- Carries one side of a PC case: 150 N along the rail's height, worst ball 37 N.
- Datum: rear end x = 0, centre line y = 0; the case lies against z = 12.7 and nothing may stand proud of that face.
- The rail rolls on two rows of 5 mm balls at y = ±12, z = 7.5. Plastic guides leave it 21.9 mm of height.
- The case has M4 tapped holes on the centre line, at no fixed pitch along its length.
- A latch 1.5 mm thick pivots on a rivet at x = 175, inside the rail, and sweeps x = 140 to 260. A stop post passes at y = 5.3 to 8.0 on one side.
- When shut, the front end lands on a plastic buffer at x = 497.8, z = 3.05 to 4.45.
- Rail and case are lifted out together and pushed back in from the front.
- Yearly need: 100,000. Some condensation.

The rail is a narrow channel with an outward race on each edge, roll-formed from 1.2 mm DC01 and zinc-plated. It is 21 mm high, so it passes the guides with about 0.4 mm a side. The backs of the races are 16.5 mm apart, which clears the stop post by 0.25 mm.

Since the case holes follow no pitch, I punch nine slots, 31.5 × 5.5 mm at 40 mm spacing, in groups of three. Only 8.5 mm of web separates slots within a group. The long gap between the first two groups leaves solid web over the pivot and nearly all of the latch.

The front end is turned down 9.4 mm to z = 3.3, so it overlaps the buffer by 1.15 mm. It is 16 mm wide, to fit between the races. The rivet hole is 4.2 mm, countersunk to 6 mm on the case side so that the rivet can finish below the face. The rear end of the web is forked, 15 mm wide and 8 mm deep.

The model, in CadQuery:

```python
"""Inner rail."""

from math import asin, cos, degrees, radians, sin
import cadquery as cq

SLIDE_T = 12.7
BALL_D, BALL_Z = 5, 7.5
RACE_R = BALL_D / 2 + 0.05  # the races are gauged, and the play is set by the grade of the balls
LIP, LIP_WRAP = 1.25, 25  # flat beyond a section's last race, and how far that race wraps the ball
OUTER_H = 46.2
OUTER_T = 1
OUTER_BALL_Y = OUTER_H / 2 - OUTER_T - RACE_R
MIDDLE_T = 1
HEM_GAP = 0.45
INNER_BALL_Y = OUTER_BALL_Y - 2 * (RACE_R + MIDDLE_T) - HEM_GAP
INNER_L = 499
INNER_T = 1.2
INNER_BEND_R = 1
INNER_Z = SLIDE_T - INNER_T
SLOT_L, SLOT_W, SLOT_PITCH = 31.5, 5.5, 40  # for the M4 screws of the case
SLOT_X = [middle + i * SLOT_PITCH for middle in (73.5, 311.5, 433.5) for i in (-1, 0, 1)]
FORK_L, FORK_W, FORK_R = 8, 15, 2
NOSE_W, NOSE_H, NOSE_ROOT = 16, 9.4, INNER_L - INNER_T - INNER_BEND_R  # turned front end
RIVET_X, RIVET_HOLE_D, RIVET_SINK_D = 175, 4.2, 6


def polar(centre, r, angle):
    """The point at a distance and an angle in degrees from a centre."""
    return (centre[0] + r * cos(radians(angle)), centre[1] + r * sin(radians(angle)))


def inner_section():
    """Half of the section, from the middle of the web to the lip."""
    reach = RACE_R + INNER_T + INNER_BEND_R
    over = degrees(asin((INNER_Z - INNER_BEND_R - BALL_Z) / reach))
    ball = (INNER_BALL_Y, BALL_Z)
    bend = polar(ball, reach, 180 - over)
    bend_mid = (90 - over) / 2
    race_start, race_end = 180 - over, 180 + LIP_WRAP
    race_mid = (race_start + race_end) / 2
    bend_out, race_out = INNER_BEND_R + INNER_T, RACE_R + INNER_T
    lip_angle = race_end + 90
    return (
        cq.Workplane("YZ")
        .moveTo(0, INNER_Z)
        .lineTo(*polar(bend, INNER_BEND_R, 90))
        .threePointArc(polar(bend, INNER_BEND_R, bend_mid), polar(bend, INNER_BEND_R, -over))
        .threePointArc(polar(ball, race_out, race_mid), polar(ball, race_out, race_end))
        .lineTo(*polar(polar(ball, race_out, race_end), LIP, lip_angle))
        .lineTo(*polar(polar(ball, RACE_R, race_end), LIP, lip_angle))
        .lineTo(*polar(ball, RACE_R, race_end))
        .threePointArc(polar(ball, RACE_R, race_mid), polar(ball, RACE_R, race_start))
        .threePointArc(polar(bend, bend_out, bend_mid), polar(bend, bend_out, 90))
        .lineTo(0, SLIDE_T)
        .close()
    )


def turned_end():
    """The web's front end, bent down to a height over all."""
    bend = (NOSE_ROOT, INNER_Z - INNER_BEND_R)
    bend_out = INNER_BEND_R + INNER_T
    bottom = SLIDE_T - NOSE_H
    return (
        cq.Workplane("XZ")
        .moveTo(NOSE_ROOT, INNER_Z)
        .threePointArc(polar(bend, INNER_BEND_R, 45), polar(bend, INNER_BEND_R, 0))
        .lineTo(NOSE_ROOT + INNER_BEND_R, bottom)
        .lineTo(INNER_L, bottom)
        .lineTo(*polar(bend, bend_out, 0))
        .threePointArc(polar(bend, bend_out, 45), polar(bend, bend_out, 90))
        .close()
        .extrude(NOSE_W / 2, both=True)
    )


half = inner_section().extrude(NOSE_ROOT)
rail = half.union(half.mirror("XZ")).union(turned_end())

web = cq.Workplane("XY", origin=(0, 0, INNER_Z))
slots = web.pushPoints([(x, 0) for x in SLOT_X]).slot2D(SLOT_L, SLOT_W).extrude(INNER_T)
fork = web.rect(2 * FORK_L, FORK_W).extrude(INNER_T).edges("|Z").fillet(FORK_R)
rail = rail.cut(slots).cut(fork)

result = (
    rail.copyWorkplane(cq.Workplane("XY", origin=(0, 0, SLIDE_T)))
    .pushPoints([(RIVET_X, 0)])
    .cskHole(RIVET_HOLE_D, RIVET_SINK_D, 90, depth=INNER_T)
)
```
